Design the pin that ends the swing of a robot arm's turret. It hangs from the turret's underside, 170 mm from the turning axis, and runs into a fixed tower on the base.

Take the turret's underside as datum. Above it is a socket of 24 mm diameter, 24 mm deep, with an M12 thread on its axis beyond the floor. A rubber sleeve, 23.3 mm bore, 44 mm outside and 40 mm long, must sit from 9 to 49 mm below the datum and not slip off. The tower meets it from 23 to 49 mm below. The base's roof is 100 mm below.

The drive's peak is 2,450 N m, so the pin takes 14.4 kN sideways. In a worse crash it may bend, but it must not snap, and it has to be replaceable on site. Expect coolant mist. Quantity: 1,000 a year.

The push acts about 36 mm below the socket's mouth, so the pin bends there with 14,400 × 36 = 518,000 N mm. A shank of 23.9 mm fits the socket with 0.1 mm of play. With a 13.5 mm bore for an M12 screw, its section modulus is 1,204 mm³ and the stress 430 MPa.

That is too much for plain normalised C45. I turn the pin from 42CrMo4 and temper it to 36 HRC, which yields at roughly twice this stress and still bends before it breaks. Zinc plating keeps off rust.

The shank fills the socket's 24 mm, so the socket's wall takes the side load and the screw only holds the pin up. At the lower end a collar, 28 mm across and 5 mm thick, keeps the sleeve on. The sleeve goes on from the other end and grips the shank by 0.6 mm.

The model, in build123d:

```python
"""Stop pin. z = 0 is the turret's underside and +z points down, so the end in the socket has negative z."""

from build123d import *

ADD = Mode.ADD
LEAD = 0.5  # chamfer at the end that enters the socket
EASY = 0.1  # play of the shank in the socket, on the diameter
PIN_D = 24
PIN_LONG = 54
PIN_SUNK = 24
METRIC = {3: (0.5, 3.4, 5.5, 2.5), 4: (0.7, 4.5, 7, 3), 5: (0.8, 5.5, 8.5, 4), 6: (1, 6.6, 10, 5),
          8: (1.25, 9, 13, 6), 10: (1.5, 11, 16, 8), 12: (1.75, 13.5, 18, 10)}


def turned(profile, plane=Plane.XY, mode=ADD):
    """Revolves a closed profile of (radius, height) about a plane's normal."""
    section = Face(Wire.make_polygon([plane.from_local_coords((r, 0, z)) for r, z in profile]))
    return revolve(section, Axis(plane.origin, plane.z_dir), mode=mode, clean=False)


PIN_R = (PIN_D - EASY) / 2
PIN_PROFILE = [(PIN_R - LEAD, -PIN_SUNK), (PIN_R, LEAD - PIN_SUNK), (PIN_R, PIN_LONG - 5), (PIN_D / 2 + 2, PIN_LONG - 5), (PIN_D / 2 + 2, PIN_LONG)]

with BuildPart() as part:
    turned([*PIN_PROFILE, (METRIC[12][1] / 2, PIN_LONG), (METRIC[12][1] / 2, -PIN_SUNK)])

result = part.part.clean()
```
